Between the copper wires and the steel core of a 230 V fan motor, each slot needs an insulating lining, 28 to a motor and 2.8 million a year. The slot is a round hole of 12 mm diameter through a core 18 mm high, open along one side by a mouth 3 mm wide, through which 0.28 mm wire is wound; a curved wedge, 90° of arc, later closes the mouth from inside the lining. The winding may reach 130 °C before a cut-out opens, and the wires must not touch the core's sharp end edges.

PET film 0.25 mm thick insulates, suits a 130 °C winding, and takes little of the slot: the bore is still 11.5 mm. The liner is cut flat on a steel-rule die and curled hot round a pin, so it springs against the slot's wall and stays there while the wire is wound.

It wraps 335° of the circle. The remaining opening is about 2.5 mm, slightly narrower than the 3 mm mouth, so the film covers both edges of the steel and the wire still passes. The 90° wedge then laps each edge of the film by about 3 mm.

At 23 mm long, the liner stands 2.5 mm proud at each end of the core. That keeps the turns off the end edges where they bend round the teeth.

The part in CadQuery (millimetres):

```python
"""Slot liner."""

import cadquery as cq

LAM_T = 0.5
LAMS = 36
STACK = LAM_T * LAMS
SLOT_D = 12
LINER_T = 0.25
LINER_OUT = 2.5
LINER_WRAP = 335
radius = SLOT_D / 2
thickness = LINER_T
wrap = LINER_WRAP
middle = 180
out = LINER_OUT

film = (
    cq.Workplane("XZ")
    .moveTo(radius - thickness, -out)
    .rect(thickness, STACK + 2 * out, centered=False)
    .revolve(wrap, (0, 0, 0), (0, 1, 0))
    .rotate((0, 0, 0), (0, 0, 1), middle - wrap / 2)
)

result = film
```
